Background: a pool robot's wheel turns on a plastic bushing that sits over a fixed stub. Something must keep the wheel from sliding off. Distances run outward from the stub's end, in mm.

- Stub: flat end at 0, with a core hole for a 4.2 tapping screw (head 8 across, 3.5 high).
- Bushing: fixed against turning, ends at 10.3; bore 17.8 there, with two opposite notches across its wall, 4 wide and 2.5 deep.
- Wheel hub: bore 23.5 and outside 29.6 at its end, which lies at 10.0. It turns at 21 rpm and must stay free.
- A wheel cover begins at 19.3.
- Side load: 60 N, with the robot lying on two wheels.
- The turning hub must not unscrew it.
- Runs wet, with no grease. 80,000 a year.

The hub rubs on this part in water without grease, so it is acetal, moulded in one piece and parted under its flange.

A plug reaches down inside the bushing to the stub's end, where a 2.7 mm floor is clamped by the screw. The screw therefore pulls on the stub, and its head lies deep in a well, clear of the wheel cover. The plug is 17.6 mm across at the bushing's mouth, for 0.1 mm of play all round.

The flange is 34 mm across and 2.5 mm thick, so it covers the hub's whole end. It meets the bushing at 10.3 mm while the hub ends at 10.0 mm, and the 0.3 mm between them keeps the wheel free. A robot lying on its wheels presses their hubs inward, away from the flange. Even if the full 60 N pushed outward, it would be only about 0.24 MPa over the hub's end.

Two keys, 3.7 mm wide and 2.2 mm deep, sit in the bushing's notches. They take the hub's drag, so it can't turn the retainer and loosen the screw.

The model, in OpenSCAD:

```openscad
// Retainer. Z points outward, and the stub's end lies at Z = 17.

$fn = 96;

CLEAR = 4.6;
HUB_L = 27;
STUB_END = 17;
end = HUB_L + 0.3;
eps = 0.01;

// Oblong, w by l, that hangs h below its root.
module pad(w, l, h) {
    translate([-w / 2, -l / 2, -h])
        cube([w, l, h + eps]);
}

// A profile of radius and height, revolved about Z.
module turned(points) {
    rotate_extrude()
        polygon(points);
}

module ring_of(count, radius, z, start = 0) {
    for (k = [0 : count - 1])
        rotate([0, 0, start + 360 * k / count])
            translate([radius, 0, z])
                children();
}

module retainer() {
    union() {
        turned([
            [CLEAR / 2, STUB_END],
            [8.1, STUB_END],
            [8.6, STUB_END + 0.5],
            [8.8, end],
            [17, end],
            [17, end + 2.5],
            [6.3, end + 2.5],
            [6.1, STUB_END + 2.7],
            [CLEAR / 2, STUB_END + 2.7]
        ]);
        ring_of(2, 9.6, end)
            pad(3, 3.7, 2.2);
    }
}

retainer();
```
